In six of the stator's twelve slots, coils of different phases lie side by side, with 48 V switched between them. Please design what keeps them apart.

The wires come within 0.12 mm of the slot's middle plane on one side, and 0.28 mm on the other. In that plane the space runs from radius 17.9 mm, where the slot's mouth is already closed by film, to the iron at radius 24.95 mm. The iron pack is 23 mm long. Where the coils come closest, their sides run on about 3 mm past each end of the pack before they turn over the tooth. A circuit board sits 7.6 mm past the rear end, and a crimped terminal on its near face reaches over one of the six slots, 5 mm past that end.

The part slides in lengthwise after the ring of wound teeth is closed, and the whole stator is then impregnated with resin. The winding reaches about 110 °C. We need 120,000 a year.

With only 0.12 mm of room on one side of the middle plane, a moulded wall is out. A flat piece of 0.2 mm polyester film on that plane fits, with 0.02 mm to spare on the tighter side, and can be cut on a steel-rule die.

The blank is 6.7 mm wide and stands from radius 17.97 to 24.68. That stays clear of the film at the slot's mouth and of the iron at its root, so it does not buckle as it goes in.

Its length is 31 mm: the 23 mm pack and 4 mm past each end. The closest wires turn away after about 3 mm, so the film covers them with about 1 mm over, and still ends 3.6 mm short of the circuit board and 1 mm short of the terminal.

The corners are rounded to 1 mm, so they don't catch on the wires while it slides. It needs no fastening feature, because the impregnating resin holds it.

CAD program (build123d, mm):

```python
"""Phase separator.

x is the radius from the motor's axis, and y runs along the iron pack from its middle. The slot's middle plane lies at z = 0.1, halfway through the film.
"""

import math
from build123d import *

LAMINATION_T, LAMINATIONS = 0.5, 46
STACK = LAMINATION_T * LAMINATIONS
TEETH = 12
SHOE, YOKE = 17.1, 24.1  # from the axis to both ends of a tooth's flank
LINER, LINER_PLAY = 0.2, 0.02
SEPARATOR_LAP = 4


def oblong(x0, x1, y0, y1, *radius):
    return [(x0, y0, *radius), (x1, y0, *radius), (x1, y1, *radius), (x0, y1, *radius)]


def face_of(points):
    clockwise = sum(a[0] * b[1] - b[0] * a[1] for a, b in zip(points, [*points[1:], points[0]])) < 0
    face = Face(Wire.make_polygon([p[:2] for p in (points[::-1] if clockwise else points)]))
    for radius in sorted({p[2] for p in points if len(p) > 2}):
        corners = [Vector(p[:2]) for p in points if p[2:] == (radius,)]
        face = face.fillet_2d(radius, [v for v in face.vertices() if any((Vector(v) - c).length < 1e-6 for c in corners)])
    return face


class Outline(BaseSketchObject):
    """A polygon through (x, y) or (x, y, corner radius)."""

    def __init__(self, points, mode=Mode.ADD):
        super().__init__(face_of(points), mode=mode)


SLOT_SLOPE = math.tan(math.radians(180 / TEETH))  # of the slot's middle line, from the middle line of the tooth beside it
SEPARATOR_FROM, SEPARATOR_TO = (math.hypot(x, x * SLOT_SLOPE) for x in (SHOE + LINER + 3 * LINER_PLAY, YOKE - LINER - 3 * LINER_PLAY))
SEPARATOR = oblong(SEPARATOR_FROM, SEPARATOR_TO, -STACK / 2 - SEPARATOR_LAP, STACK / 2 + SEPARATOR_LAP, 1)

with BuildPart() as separator:
    with BuildSketch():
        Outline(SEPARATOR)
    extrude(amount=LINER)

result = separator.part
```
